A toy car of 420 g needs an axle for its two rear wheels, one fixed to the axle and one running free on it, so that the car can turn on the spot. Measured from the car's middle plane, the chassis bosses end at 36.5 mm on each side and have 2.7 mm holes, 3.5 mm long. Both wheels are moulded in polypropylene. The fixed wheel's hub has a blind 2.46 mm bore from 36.8 to 44.4 mm. The free wheel's hub has a 2.7 mm through bore from 36.8 to 45.5 mm, and beyond it a cap leaves a recess 5.2 mm across and 2.9 mm deep. A leaning child puts up to 25 N on each wheel, 43 mm from the middle. The toy is used in dry rooms, and 200,000 axles are needed a year.

The free wheel needs a stop on its outer side and the fixed wheel needs a grip, so the axle is a headed pin pushed through from the free side. The 2.5 mm shank runs with 0.2 mm of play in the bosses and the free wheel. Smooth, it would press into the fixed wheel with only 0.04 mm of interference. Polypropylene creeps, and within weeks leaves a smooth shank about a third of its first grip, so that a child could pull the wheel off and bare the steel pin. The pressed end therefore has a rolled diamond knurl from 1 to 7 mm from the tip, 2.55 to 2.6 mm across. Its interference is 0.09 to 0.14 mm, and the polypropylene creeps into its valleys, so that the grip doesn't rest on the squeeze alone. The knurl still passes the 2.7 mm holes with at least 0.1 mm to spare, and ends up wholly inside the fixed hub, 37.4 to 43.4 mm from the middle. The program draws it as a plain band of its largest diameter.

Its length is 90 mm. The tip stops on the floor of the blind bore at 44.4 mm, which puts the underside of the head at 45.6 mm, 0.1 mm clear of the free hub. Pressing to the floor therefore sets the play without a gauge. The head, 4.6 mm across and 1.2 mm high, fits under the cap.

At the boss face the bending is 25 × 6.5 = 163 N·mm, or 106 MPa in a 2.5 mm section, which drawn low-carbon steel carries easily. Cold heading from wire forms the head without cutting waste. The tip is chamfered 0.3 mm to find its bores.

The part in CadQuery (millimetres):

```python
"""Rear axle, along z with its tip toward -z; the head's underside, at z = 0, lies 45.6 mm from the car's middle plane."""

import cadquery as cq

LEAD = 0.3  # the chamfer at the tip
END_D = 2.5
PIN_HEAD_D, PIN_HEAD_H = 4.6, 1.2
KNURL_D, KNURL_ALONG = 2.6, (1, 7)  # the knurl's largest diameter, which passes the 2.7 mm holes, and its ends from the tip
LENGTH = 90  # from under the head to the tip

head = cq.Workplane("XY").circle(PIN_HEAD_D / 2).extrude(PIN_HEAD_H).faces(">Z").edges().chamfer(0.3)
shank = cq.Workplane("XY").circle(END_D / 2).extrude(-LENGTH).faces("<Z").edges().chamfer(LEAD)

# rolled diamond knurl, 2.55 to 2.6 across, drawn as a plain band
low, high = (along - LENGTH for along in KNURL_ALONG)
knurl = cq.Workplane("XY").workplane(offset=low).circle(KNURL_D / 2).extrude(high - low)

result = head.union(shank).union(knurl)
```
